- Job: the visible foot of a floor-standing machine. It covers a steel base plate and carries the case above it.
- Datum: top face of the plate, z = 0; x = 0 at the mast, front negative.
- Plate: 6.35 mm thick, x -254 to 144. It is 192 mm wide at the front, 100 at the waist and 324 at the rear feet.
- Castors at (-226, ±84) and (108, ±148): M8 nuts, 13 mm across flats; stems reach z = 13.65.
- Case: stands at z = 16.65 on two steel feet 56 mm wide, x -251 to -206 and 96 to 141. Between them its underside is open and must be closed. From x = 74 to 96 this opening lies under the compartment of the mains wires. The case's shells are of V-0 ABS.
- Screws: M5 nuts in the case's feet at x = -238 and 128, y = ±17; 6 mm holes in the plate below them.
- Load: 11 kg from above, plus knocks. The plate takes the castor loads.
- Indoor halls, feet on it now and then.
- 2,000 a year.

The plate is strong enough for the castors, so this part only has to space the case from it, close the case's underside and hide the steel. One ABS moulding does all three. It is of a V-0 grade, like the case's shells, for the part closes the mains compartment from below, and plain ABS burns on once lit.

It is a shell 24 mm high with 3 mm walls and 2 degrees of draft. Its outline runs 6 mm outside the plate, and its skirt ends 1 mm below it, so no steel edge shows.

The case's weight goes straight down through four 11.5 mm bosses under its feet, at x = -238 and 128. M5 screws pass through them from below and clamp plate, chassis and case together. Three ribs across the waist rest on the plate and keep the top from drumming.

The rear feet must bear being stood on. Without ribs their 2.4 mm skin spans about 75 x 114 mm, and a heel 60 mm wide with 800 N on it bends it to about 97 MPa, where ABS yields at about 40. So each rear foot has three ribs from its front skirt to its rear one, 1.4 mm thick and reaching down to the plate, at 65, 95 and 125 mm from the middle; over these 30 mm spans the same heel gives about 33 MPa.

Rings with a 17 mm bore stand round the castor nuts, which measure 15 mm over their corners. Each recess ends 0.6 mm above its stem. That leaves 2.4 mm of skin at the front and 1.8 at the rear, where the feet have shallow sunk panels.

CAD program (build123d, mm):

```python
"""Chassis, of V-0 ABS. Here z = 0 is the skirt's lower edge; the plate's top, the brief's datum, lies at z = 7.35. CASTOR_H and CHASSIS_Z are heights above the floor."""

import functools
import math
from build123d import *

CLEAR = {2.2: 2.5, 2.9: 3.2, 3: 3.4, 3.5: 3.9, 4: 4.5, 4.2: 4.6, 5: 5.5}  # clearance holes by screw
CASTOR_H = 49
CASTORS = [(x, side * y) for x, y in ((-226, 84), (108, 148)) for side in (-1, 1)]
CHASSIS_Z, CHASSIS_H, CHASSIS_WALL, CHASSIS_EDGE = 48, 24, 3, 7
CHASSIS_SIDE = [(-260, 102, 40), (-170, 102, 30), (-150, 56, 25), (55, 56, 55), (78, 168, 22), (138, 168, 22), (150, 50, 150)]  # x, y, corner radius
CHASSIS_PLAN = [(x, -y, r) for x, y, r in CHASSIS_SIDE] + CHASSIS_SIDE[::-1]
CHASSIS_RIBS = [-120, -60, 0]
REAR_FOOT_RIBS = [65, 95, 125]  # so far from the middle, on either side; they carry a heel
STEM_ROOM = 0.6  # a recess over each castor's stem
PLATE_T = 6.35
FOOT_SCREWS = [(x, y) for x in (-238, 128) for y in (-17, 17)]  # close to the case's ends, so that its feet stay stiff
CASE_X0 = -251
BAND_W = 56
SHELL_H = 20


def outline(corners, inset=0):
    """A polygon through (x, y, corner radius), drawn in by inset."""
    with BuildSketch() as shape:
        Polygon(*[c[:2] for c in corners], align=None)
        for x, y, radius in corners:
            if radius:
                fillet(shape.vertices().sort_by_distance((x, y, 0))[0], radius)
        if inset:
            offset(amount=-inset)
    return shape.sketch


def oblong(x0, x1, y0, y1, radius=0, inset=0):
    radius = radius and max(radius - inset, 0.5)
    return outline([(x0 + inset, y0 + inset, radius), (x1 - inset, y0 + inset, radius), (x1 - inset, y1 - inset, radius), (x0 + inset, y1 - inset, radius)])


def prism(shape, z0, z1, draft=1.0, edge=0):
    """The shape stands on z0 and narrows by the draft towards z1, where its edge is rounded."""
    with BuildPart() as raised:
        extrude(shape, amount=abs(z1 - z0), taper=draft)
        if edge:
            fillet(raised.edges().group_by(Axis.Z)[-1], edge)
        if z1 < z0:
            mirror(about=Plane.XY, mode=Mode.REPLACE)
    return raised.part.translate((0, 0, z0))


def boss(d, z0, z1, draft=0.5):
    """A round of diameter d at z0 that narrows by the draft towards z1."""
    seat, high = Plane((0, 0, z0), x_dir=(1, 0, 0), z_dir=(0, 0, z1 - z0)), abs(z1 - z0)
    return Solid.make_cone(d / 2, d / 2 - high * math.tan(math.radians(draft)), high, seat) if draft else Solid.make_cylinder(d / 2, high, seat)


def chassis_body(inset=0):
    return prism(outline(CHASSIS_PLAN, inset), 0, CHASSIS_H - inset, 2, CHASSIS_EDGE - inset)


@functools.cache
def chassis_skin():
    with BuildSketch() as treads:  # the sunk panels on the rear feet
        add(outline(CHASSIS_PLAN, CHASSIS_EDGE + 3))
        add(oblong(CASE_X0 - 20, 40, -200, 200), mode=Mode.SUBTRACT)
        Rectangle(400, 2 * (BAND_W / 2 + SHELL_H + 6), mode=Mode.SUBTRACT)
    with BuildPart() as skin:
        add(chassis_body())
        add(prism(treads.sketch, CHASSIS_H - 0.6, CHASSIS_H + 1, 0), mode=Mode.SUBTRACT)
    return skin.part


under, plate = CHASSIS_H - CHASSIS_WALL, CASTOR_H + PLATE_T - CHASSIS_Z
waist = CHASSIS_SIDE[2][1] - CHASSIS_WALL + 0.8
with BuildPart() as foot_ribs:  # drawn too long, and cut off within the front and rear skirts
    with Locations(*[(0, side * y) for y in REAR_FOOT_RIBS for side in (-1, 1)]):
        add(prism(oblong(30, 160, -0.7, 0.7), under + 0.5, plate, 0.6))
    add(prism(outline(CHASSIS_PLAN, CHASSIS_WALL - 0.5), 0, CHASSIS_H, 0), mode=Mode.INTERSECT)
with BuildPart() as chassis:
    add(chassis_skin())
    add(chassis_body(CHASSIS_WALL), mode=Mode.SUBTRACT)
    for x in CHASSIS_RIBS:
        add(prism(oblong(x - 1.1, x + 1.1, -waist, waist), under + 0.5, plate, 0.6))
    add(foot_ribs.part)
    with Locations(*FOOT_SCREWS):
        add(boss(11.5, under + 0.5, plate))
        add(boss(CLEAR[5] + 0.4, plate, CHASSIS_H, 0.6), mode=Mode.SUBTRACT)
    with Locations(*CASTORS):  # rings that bear on the plate round the castors' nuts
        add(boss(21.5, under + 0.5, plate))
        add(boss(17, plate, under + STEM_ROOM), mode=Mode.SUBTRACT)

result = chassis.part
```
